A gearbox shaft points down into a chamber full of moving grain. Kernels and dust must be kept from the lip seals above, and this part turns with the shaft to do so.

- Shaft: 30 mm, with a shoulder of 35 mm. The corner below the shoulder is an undercut with a radius of 0.8 mm, sunk 0.3 mm.
- Key: 8 mm wide, standing to 18 mm from the axis. It is already in the shaft when this part goes on from below.
- Gearbox neck: 80 mm across, ending 2 mm above the shoulder. The seals in it are 62 mm across.
- A coupling sleeve, 52 mm across, is pressed up against the shoulder with 27 kN. This part lies between them and must not creep, or the joint loosens.
- 490 rpm, either way round.
- 200 a year.

Since the part lies in a joint clamped with 27 kN, it has to be a hard spacer as well as a shield. A flat disc of 2 mm hard-rolled stainless 301 is both, and it doesn't rust in damp grain. The laser cuts outline, bore and notch; the bore's countersink is cut after that, and tumbling takes off the burr.

The outside is 78 mm. That covers the 62 mm seals and stays just inside the neck's edge. The gap under the neck is 2 mm, narrower than a wheat kernel, and the spinning disc throws off what lands on it.

The undercut's radius reaches 31 mm across, so a plain bore of 31.2 mm would clear it by 0.1 mm a side, and only while the disc is centred. Nothing centres it: it could hang 0.6 mm to one side on the shaft. Its edge would then catch the radius almost 0.2 mm below the shoulder, and the disc wouldn't lie flat. So the bore is 30.3 mm and its upper edge is countersunk by 0.8 mm at 45°, which clears the radius wherever the disc hangs. That edge goes towards the shoulder. A notch 8.4 mm wide, reaching 18.5 mm from the axis, lets it pass the key.

Countersink and notch leave about 150 mm² on the shoulder. The clamping force presses that with 27,000 / 150 = 180 MPa, which hard-rolled 301 bears without creeping.

The model, in CadQuery:

```python
"""Deflector. Turns under the gearbox's neck and keeps grain off the seals. It is also the hard spacer between shoulder and sleeve. The face on the sleeve is z = 0, the shoulder is at z = 2."""

import cadquery as cq

SHAFT_D = 30  # DIN 748 shaft end 30 k6 x 60, DIN 6885 key 8 x 7, DIN 332 end thread M10; 155 Nm bend it to 59 MPa
UNDERCUT_R = 0.8  # DIN 509 E 0.8 x 0.3, which leaves the shoulder's face whole
KEY_W = 8
KEYWAY_RISE = 3.3
KEYWAY_TOP = SHAFT_D / 2 + KEYWAY_RISE
DEFLECTOR_D = 78
DEFLECTOR_T = 2
DEFLECTOR_BORE = SHAFT_D + 0.3
DEFLECTOR_SINK = DEFLECTOR_BORE + 2 * UNDERCUT_R  # countersunk towards the shoulder, it clears the undercut's radius wherever the disc hangs

keyway = cq.Workplane("XY").box(KEYWAY_TOP + 0.2, KEY_W + 0.4, DEFLECTOR_T, centered=(False, True, False))

deflector = (
    cq.Workplane("XY")
    .circle(DEFLECTOR_D / 2)
    .extrude(DEFLECTOR_T)
    # The countersink: a cone of 45 degrees that is widest at the shoulder
    .faces(">Z")
    .workplane()
    .cskHole(DEFLECTOR_BORE, DEFLECTOR_SINK, 90)
    .cut(keyway)
)

result = deflector
```
